An operator secures the tilt axis of a test table by sliding a 12 mm bolt into a slotted disc, and this part guides the bolt. Take the middle of its disc-side end, on the mounting surface, as datum, with y towards the disc. The bolt's axis is 14 mm above the surface, its stroke is 14 mm, and the disc's rim begins at y = 10. An 8 mm handle stands out from the bolt 51 mm behind the datum when free, and must rest securely in both positions. A greased O-ring on the bolt drags in its guide. The locked bolt takes 2.4 kN sideways at y = 15. The support, a 6061-T6 aluminium bracket with a 16 mm thick face under a 3 mm cover plate, has unhardened 8 mm pins at (10, −22) and (−10, −64), which sit 11 mm deep in the bracket, pass through 10 mm holes in the cover and stand 6 mm above it, and M5 threads at x = ±23.5, y = −20 and −84. An 8 mm inductive sensor rises 7 mm at (0, −82) to detect the bolt. Twenty a year.

The side load acts beyond the end of the guide, so the nearer pin takes more than the load itself: up to 2.4 × 79 / 42 = 4.5 kN, or about 90 MPa of shear in an 8 mm pin. The pin also bends across the cover: with the force at the middle of its 6 mm in the block, by up to 4.5 kN × 6 mm = 27 N m, or about 540 MPa. That is too much for the unhardened pins. It is too much for their holes in the bracket as well: at the mouth, the pressure reaches 4.5 kN × (4 × 11 + 6 × 6) mm / (8 × 11²) mm³ = 370 MPa, and the aluminium yields at about 275. So hardened pins (ISO 8734), 8 mm by 24 mm, must take their place before the lock is used, and sit 15 mm deep in the bracket, which lowers the pressure to 240 MPa. Screws in clearance holes could slip, so the block has two dowel holes, 8.1 mm wide and 7 mm deep.

It is milled from C45, 96 mm long, with a 32 mm wide body 26 mm high on a 62 mm base for the screws. The 12 mm bore is reamed through the full length to hold the bolt straight.

A Z-shaped gate, 8.4 mm wide, guides the handle. It rests to one side when free and to the other when locked, so the bolt cannot creep; the O-ring's drag keeps the handle from swinging out of the gate. A 16 mm recess round the sensor keeps the block's own steel from triggering it. When the bolt's nose meets the disc, its tail still covers 2 mm of the sensor's face; whether the sensor has switched by then must be tried before it is trusted to stop the tilt drive. The upper edges are rounded to 8 mm for the hand, and the block is blackened.

The model, in build123d:

```python
"""Lock block."""

from collections import namedtuple
from functools import cache
from build123d import *

Thread = namedtuple("Thread", "pitch clear counterbore")
METRIC = {3: Thread(0.5, 3.4, 6.5), 4: Thread(0.7, 4.5, 8), 5: Thread(0.8, 5.5, 10), 6: Thread(1, 6.6, 11), 8: Thread(1.25, 9, 15),
          10: Thread(1.5, 11, 18), 12: Thread(1.75, 13.5, 20), 16: Thread(2, 17.5, 26)}
DOWEL_PLAY = 0.1  # round a dowel, in the piece that slips over it


def corners(x, y, centre=(0, 0)):
    return [(centre[0] + i * x, centre[1] + j * y) for i, j in ((1, 1), (-1, 1), (-1, -1), (1, -1))]


BLOCK_L = 96
BLOCK_W = 62
BLOCK_BASE = 6
BLOCK_BODY = 32
BLOCK_H = 26
BLOCK_SCREWS = corners(23.5, 32, (0, -52))
BOLT_D = 12
BOLT_Z = 14
BOLT_TRAVEL = 14
HANDLE_Y = -51
GATE_W = 8.4
SENSOR_Y = -82  # the free bolt reaches from y = -84 to 6; its tail is 2 past the sensor's middle when its nose reaches the disc
SENSOR_ROOM = (16, BOLT_Z)  # takes the sensor's nut, and keeps the block's steel out of its free zone (IEC 60947-5-2)
BLOCK_DOWELS = [(10, -22), (-10, -64)]
LOCK_DOWEL_D = 8
BLOCK_ROUND = 8
DOWN = (Align.CENTER, Align.CENTER, Align.MAX)
UP = (Align.CENTER, Align.CENTER, Align.MIN)


def face_at(z, below=False):
    """A work plane at that height; holes go into the piece under it, or over it for a face that looks down."""
    return Plane((0, 0, z), (1, 0, 0), (0, 0, -1 if below else 1))


def on(plane, points):
    """Places on a work plane; on a level one, the points keep the piece's own x and y."""
    flip = -1 if plane.z_dir.Z < -0.99 else 1
    return [plane.location * Pos(x, flip * y) for x, y in points]


def holes(plane, points, d, depth):
    with Locations(*on(plane, points)):
        Cylinder(d / 2, depth, align=DOWN, mode=Mode.SUBTRACT)


GATE_PATH = [(-BLOCK_BODY, HANDLE_Y), (0, HANDLE_Y), (0, HANDLE_Y + BOLT_TRAVEL), (BLOCK_BODY, HANDLE_Y + BOLT_TRAVEL)]
GATE_FLOOR = BOLT_Z - GATE_W / 2
BLOCK_END = Plane((0, 0, BOLT_Z), (1, 0, 0), (0, 1, 0))


@cache
def make_spin_lock_block():  # the handle rests in the lower gate while the axis is free, in the upper while it is locked
    with BuildPart() as part:
        with Locations((0, -BLOCK_L / 2, 0)):
            Box(BLOCK_W, BLOCK_L, BLOCK_BASE, align=UP)
            Box(BLOCK_BODY, BLOCK_L, BLOCK_H, align=UP)
        fillet(part.edges().filter_by(Axis.Y).group_by(Axis.Z)[-1], BLOCK_ROUND)
        with BuildSketch(Plane.XY.offset(GATE_FLOOR)):
            for a, b in zip(GATE_PATH, GATE_PATH[1:]):
                SlotCenterPoint(((a[0] + b[0]) / 2, (a[1] + b[1]) / 2), b, GATE_W)
        extrude(amount=BLOCK_H, mode=Mode.SUBTRACT)
        holes(BLOCK_END, [(0, 0)], BOLT_D, BLOCK_L)
        holes(face_at(BLOCK_BASE), BLOCK_SCREWS, METRIC[5].clear, BLOCK_BASE)
        holes(face_at(0, below=True), [(0, SENSOR_Y)], *SENSOR_ROOM)
    return part.part


@cache
def make_lock_block():  # the spin axis's block, with dowel holes added for the tilt axis's greater side load
    with BuildPart() as part:
        add(make_spin_lock_block())
        holes(face_at(0, below=True), BLOCK_DOWELS, LOCK_DOWEL_D + DOWEL_PLAY, 7)
    return part.part


result = make_lock_block()
```
